Eight posts hold the battery trays of a drone 50 mm above its hub plate, leaving the space between for electronics. Each is clamped by one M3 screw from either end: the lower one reaches 3.5 mm into the post, the upper one 4 mm, and the pads that it stands between have a radius of 4 mm or more. A post carries 3 N in a full-thrust climb, plus knocks in handling, and 8,000 a year are needed for outdoor use.

At 3 N, strength is no issue; the post must be light, square-ended and easy to thread. I turn it from 5 mm round 6061-T6 bar, 50 mm long, and anodise it. The diameter leaves 1 mm of wall round the M3 thread and stays inside the 4 mm pads.

A through hole would need a 50 mm deep drilling for nothing. Each end gets its own blind hole instead, drilled 8 mm deep and threaded for 6 mm. The upper screw goes deeper, 4 mm, so neither can run out of thread before its head is tight. Both rims have a 0.3 mm chamfer, which takes off the burr.

CAD program (build123d, mm):

```python
"""Tray standoff."""

from math import radians, tan
from build123d import *

M3 = 3
M3_CORE = 2.5
STANDOFF_D, TRAY_STANDOFF, STANDOFF_CHAMFER = 5, 50, 0.3
STANDOFF_THREAD, STANDOFF_DRILL, DRILL_POINT = 6, 8, 118

point = M3_CORE / 2 / tan(radians(DRILL_POINT / 2))
with BuildPart() as standoff:
    Cylinder(STANDOFF_D / 2, TRAY_STANDOFF)
    chamfer(standoff.edges().filter_by(GeomType.CIRCLE), STANDOFF_CHAMFER)
    for way in (1, -1):
        with BuildSketch(Plane.XZ):
            hole = [(0, 0), (M3 / 2, 0), (M3 / 2, STANDOFF_THREAD), (M3_CORE / 2, STANDOFF_THREAD), (M3_CORE / 2, STANDOFF_DRILL), (0, STANDOFF_DRILL + point)]
            Polygon(*[(r, way * (TRAY_STANDOFF / 2 - depth)) for r, depth in hole], align=None)
        revolve(axis=Axis.Z, mode=Mode.SUBTRACT)

result = standoff.part
```
